After a breaker trips, its toggle must swing back to off by itself and draw the latch back with it. Design the spring that does this.

Datum, mm: the toggle's axis, X along the pole, Y away from the rail, Z from the toggle's side face towards the housing wall at 4.5.

- A fixed round boss, 4 in diameter, stands on the axis.
- The toggle's peg is 1.4 in diameter, centred at (-2.5, -3.5), from Z 0 to 1.8.
- The housing's post is 2 in diameter, centred at (6.5, -3.8), from Z 2.5 to 4.5.
- Above the axis the housing leaves a radius of 5.4.

These positions are with the toggle off. Going on, it turns 90 degrees, from Y towards X. We want about 4 N mm at off and at most 10 N mm at on, so that the handle stays light. The spring stays wound all day while the breaker is on, in warm air. Yearly need: 600,000.

The motion is a turn about a boss, so a torsion spring wound round that boss fits directly. It is coiled from 0.4 mm spring steel wire.

Six turns of 5.2 mm mean diameter give 206,000 x 0.4⁴ / (64 x 5.2 x 6) = 2.6 N mm per radian. Wound 90 degrees more open than the fitted shape, it gives about 4 N mm at off and 8 N mm at on. Bending stress at on is 32 x 8.3 / (π x 0.4³) = 1,320 MPa, which suits hard-drawn spring wire this thin.

Switching on winds the coil tighter. Its bore is 4.8 mm at off and about 4.6 mm at on, still clear of the 4 mm boss. The 0.5 mm pitch leaves 0.1 mm between turns, room for the extra quarter turn. The coil takes 3.4 mm of the 4.5 mm width.

Both legs leave at a tangent and lie on top of their supports. They are 3.8 and 8 mm long, which carries them 1.3 and 1.5 mm past the centres of peg and post.

The model, in CadQuery:

```python
"""Toggle spring, as fitted with the toggle off.

The coil's axis is the toggle's. Z = 0, where the coil begins, lies 0.9 mm from the toggle's side face.
The legs are drawn along Y: turn the spring -90 degrees about Z to lay them on peg and post.
"""

import cadquery as cq

TORSION_WIRE = 0.4
TORSION_R = 2.6
TORSION_PITCH = 0.5
TORSION_TURNS = 6
TORSION_LEGS = (3.8, 8)


def bent_wire(path, start, direction, d):
    plane = cq.Plane(origin=start, normal=direction)
    return cq.Workplane(plane).circle(d / 2).sweep(path)


coils = cq.Wire.makeHelix(
    TORSION_PITCH, TORSION_PITCH * TORSION_TURNS, TORSION_R
).Edges()[0]
coil_start, coil_end = coils.startPoint(), coils.endPoint()
start_dir, end_dir = coils.tangentAt(0), coils.tangentAt(1)

leg_start = coil_start - start_dir * TORSION_LEGS[0]
leg_end = coil_end + end_dir * TORSION_LEGS[1]
path = cq.Wire.assembleEdges(
    [
        cq.Edge.makeLine(leg_start, coil_start),
        coils,
        cq.Edge.makeLine(coil_end, leg_end),
    ]
)

result = bent_wire(path, leg_start, start_dir, TORSION_WIRE)
```
